A toy quadcopter's arm folds on this pin, and a repair desk must be able to drive it out and fit it again.

- It goes in from one side through a 2.8 mm access hole, down to the face of the first cheek.
- From that face: an ABS cheek 1.5 mm thick, a gap of 9.25 mm, then a second cheek 1.7 mm thick. Both have 1.48 mm holes. Beyond it 1.3 mm is free at two of the craft's corners and 3.3 mm at the other two, then comes a wall with a 1.48 mm hole, through which a drift reaches the pin.
- A nylon knuckle, 8.8 mm wide with a 1.7 mm bore, turns on it by 90 degrees. It must not turn in the cheeks.
- Load: up to 19 N across the knuckle from a sprung detent, and the shocks of 1 m falls.
- Indoor use, handled by children.
- 400,000 a year.

The cheeks and gap add up to 12.4 mm. I make the shank 13 mm long, so its 0.4 mm tapered tip comes out past the second cheek and the full diameter bears in both. The taper also finds the far hole during pressing.

At 1.5 mm the shank is 0.02 mm over the cheeks' holes, while the knuckle has 0.2 mm of clearance. That 0.02 mm alone doesn't hold a pin surely: moulded holes can vary by 0.03 mm either way, and ABS relaxes, so some plain pins would turn with the knuckle or work their way out. A straight knurl of 24 ridges, 1.6 mm over its crests, therefore runs along the first 1.2 mm under the head and bites into the first cheek. Even in a 1.51 mm hole its crests are 0.09 mm over size. It ends 0.3 mm short of the gap, so it stays clear of the knuckle, and a drift has only that 1.2 mm to push free. The knurl is rolled after heading and before hardening. Under 19 N spread over the gap, bending is 19 x 9.25 / 8 = 22 N mm, or about 66 MPa, which is little for hardened steel. The rest is there for falls.

A head of 2.5 x 0.8 mm passes down the 2.8 mm access hole and stops on the cheek, so the pin always goes in to the same depth. With 400,000 a year and a head on plain wire, cold heading wastes almost no steel, where turning would cut most of it away. Nickel plating keeps it from rusting.

The model, in CadQuery:

```python
"""Hinge pin."""

import cadquery as cq

PIN_D = 1.5
PIN_L = 13
PIN_HEAD_D = 2.5
PIN_HEAD_H = 0.8
KNURL_D = 1.6  # over the crests, which bite into the first cheek
KNURL_L = 1.2  # ends inside that cheek, clear of the knuckle
KNURL_RIDGES = 24
KNURL_DEPTH = 0.1
PIN_PROFILE = [
    (0, -PIN_L),
    (PIN_D / 2 - 0.2, -PIN_L),
    (PIN_D / 2, -PIN_L + 0.4),
    (PIN_D / 2, -KNURL_L),
    (KNURL_D / 2, -KNURL_L + 0.1),
    (KNURL_D / 2, 0),
    (PIN_HEAD_D / 2, 0),
    (PIN_HEAD_D / 2, PIN_HEAD_H - 0.25),
    (PIN_HEAD_D / 2 - 0.25, PIN_HEAD_H),
    (0, PIN_HEAD_H),
]

pin = cq.Workplane("XZ").polyline(PIN_PROFILE).close().revolve(360, (0, 0), (0, 1))

# V grooves between the knurl's ridges
grooves = (
    cq.Workplane("XY")
    .workplane(offset=-KNURL_L)
    .polarArray(KNURL_D / 2, 0, 360, KNURL_RIDGES)
    .polygon(4, 2 * KNURL_DEPTH)
    .extrude(KNURL_L)
)

result = pin.cut(grooves)
```
